Both wheels of a skateboard truck turn on this part. All positions are from its middle.

1. An aluminium arm is cast round it out to 74.5 mm on each side, and it must neither turn nor slide in the arm.
2. Beyond that, each end carries a 0.8 mm washer, two 608 bearings (8 mm bore, 7 mm wide) with an 8 or 10 mm spacer between them, another 0.8 mm washer, and a 5/16-24 UNF locknut 6.4 mm high.
3. Tip to tip it should match a 216 mm deck within 2 mm.
4. A rider's full 1,112 N may come on one wheel, 87.5 mm out, without permanent set.
5. Mass is a selling point.
6. Rain and grit reach the ends.
7. Quantity: 200,000 a year.

Outside the arm, the worst section is where the axle leaves it, 13 mm inside the wheel's middle. A 7.94 mm tube with a 4 mm bore sees 1,112 × 13 / 45.9 mm³ = 315 MPa there. Hardened 42CrMo4 yields at about 1,000 MPa, so there is a reserve for landings. The bore removes only 6 % of the bending strength but saves 21 g.

Bright 5/16 in tube already fits the bearings with 0.06 mm of clearance, so the seats need no turning. The ends are threaded and blackened.

On a plain axle, only the casting's grip would stop it from turning with a nut or creeping sideways. That is not enough: before the arm is cast, a straight knurl is rolled on each side, from 58 to 70 mm out. It has 18 grooves 0.5 mm deep, and its crests stand at 8.3 mm. With 20 N·m on a nut, one knurl alone presses on the aluminium with 20,000 / 3.9 / (18 × 0.5 × 12) = 47 MPa. Against sliding, the ends of both knurls bear on 7.7 mm², so 1,112 N sideways makes 144 MPa. An arm of A356-T6 yields at about 185 MPa.

The knurls stop 4.5 mm inside the arm, which shares the bending there. Even without its help, their 7.3 mm roots would see 1,112 × 17.5 / 34.7 = 560 MPa, still well below the steel's yield.

The length is 215.9 mm. With the longer spacer, the nut ends at 74.5 + 25.6 + 6.4 = 106.5 mm, inside the tip at 107.9. With the shorter one it seats at 98.1 mm, so the thread is 10.5 mm long and starts at 97.4. A 0.7 mm chamfer at each tip starts the nut.

CAD program (FreeCAD, mm):

```python
"""Axle."""

import FreeCAD as App
import Part
from FreeCAD import Vector

IN = 25.4

TIP_CHAMFER = 0.7
AXLE_BORE = 4
AXLE_D = 5 / 16 * IN
AXLE_L = 8.5 * IN
KNURL_FROM = 58
KNURL_TO = 70
KNURL_D = 8.3
KNURL_DEPTH = 0.5
KNURL_GROOVES = 18

axle = Part.makeCylinder(AXLE_D / 2, AXLE_L, Vector(0, 0, -AXLE_L / 2))
tips = [e for e in axle.Edges if isinstance(e.Curve, Part.Circle)]
axle = axle.makeChamfer(TIP_CHAMFER, tips)

# A rolled knurl on each side keys the axle in the cast arm
for start in (KNURL_FROM, -KNURL_TO):
    band = Part.makeCylinder(KNURL_D / 2, KNURL_TO - KNURL_FROM, Vector(0, 0, start))
    profile = Part.makePolygon([
        Vector(KNURL_D / 2 + KNURL_DEPTH, 0, start),
        Vector(KNURL_D / 2, KNURL_DEPTH, start),
        Vector(KNURL_D / 2 - KNURL_DEPTH, 0, start),
        Vector(KNURL_D / 2, -KNURL_DEPTH, start),
        Vector(KNURL_D / 2 + KNURL_DEPTH, 0, start),
    ])
    groove = Part.Face(profile).extrude(Vector(0, 0, KNURL_TO - KNURL_FROM))
    grooves = [
        groove.rotated(Vector(0, 0, 0), Vector(0, 0, 1), i * 360 / KNURL_GROOVES)
        for i in range(KNURL_GROOVES)
    ]
    axle = axle.fuse(band).cut(grooves)

bore = Part.makeCylinder(AXLE_BORE / 2, AXLE_L, Vector(0, 0, -AXLE_L / 2))
result = axle.cut(bore).removeSplitter()
Part.show(result)
```
